Job: join a hardened shaft to the cast aluminium hub of a 0.9 kg fan rotor. The hub is cast round this part. Afterwards its bore is ground together with the rotor's air gap, and the shaft is pressed in.

Datum is the top face of the upper bearing's inner ring (8 to 12.5 mm diameter); heights go up.

- Shaft: 7.99 diameter, ending at 19.
- Hub: from 9 to 20, 20 across at its narrow end. Leave at least 2.5 of aluminium round the part.
- Preload spring: 10.4 inside, 12.4 outside, standing on the inner ring. It pushes up on this part at height 8 with 27 N and needs guiding.
- If the rotor is knocked down, this part must stop it on the inner ring after 0.4.

Motor torque does not pass through here. Make 20,000 a year.

Steel expands with the shaft and so keeps the press fit when the rotor warms up, and a free-cutting grade turns quickly from bar.

The body is 14 across and 12 long, from height 8 to 20, with 3 of aluminium round it. A groove 2 wide and 1 deep fills with metal and locks it lengthways; a knurl below the groove stops it turning.

The bore is ground to 7.97, so the shaft is 0.02 tight. That gives about 170 MPa over 10.5 of length, or some 4.5 kN at a friction of 0.1, far above the spring's 27 N. A countersink opens the top.

Below the body stands a nose, 10 across and 7.6 long. It guides the spring with 0.2 a side and leaves exactly 0.4 to the inner ring. Its own bore is 8.2, clear of the shaft, so pressing does not load its thin wall.

The part in CadQuery (millimetres):

```python
"""Hub bush. It is drawn from the underside of its body, which lies at height 8 over the inner ring; up is up."""

import cadquery as cq

STACK_Z = 30
BELL_H = 50
BUSH_D = 14
SHAFT_D = 8
CHAMFER = 0.5
BUSH_H, BUSH_GROOVE_D, BUSH_GROOVE_Z, BUSH_GROOVE_W = 12, 12, 7, 2
NOSE_D, NOSE_BORE, END_FLOAT = 10, 8.2, 0.4  # under a knock the bush's nose lands on the upper inner ring
SHAFT_GRIP = 0.02
SHAFT_PLAY = 0.01
BEARING_W = 7
BEARING_Z = (13, 53)
BUSH_BORE = SHAFT_D - SHAFT_PLAY - SHAFT_GRIP
BUSH_Z = STACK_Z + BELL_H - BUSH_H
SPRING_Z = BEARING_Z[1] + BEARING_W
SPRING_L = BUSH_Z - SPRING_Z
NOSE_L = SPRING_L - END_FLOAT
stock = 0

bore = SHAFT_D / 2 - stock if stock else BUSH_BORE / 2
bush = cq.Workplane("XY").circle(BUSH_D / 2).extrude(BUSH_H).edges("%CIRCLE").chamfer(CHAMFER)

# guides the spring and stops the rotor
nose = cq.Workplane("XY").circle(NOSE_D / 2).circle(NOSE_BORE / 2).extrude(-NOSE_L)
bush = bush.union(nose)

bush = (
    bush.faces(">Z")
    .workplane(origin=(0, 0, BUSH_H))
    .cskHole(2 * bore, SHAFT_D + 2 * CHAMFER, 90)
)

# the groove, and a knurl below it (drawn smooth), key the bush in the hub
groove = (
    cq.Workplane("XY", origin=(0, 0, BUSH_GROOVE_Z))
    .circle(BUSH_D)
    .circle(BUSH_GROOVE_D / 2)
    .extrude(BUSH_GROOVE_W)
)

result = bush.cut(groove)
```
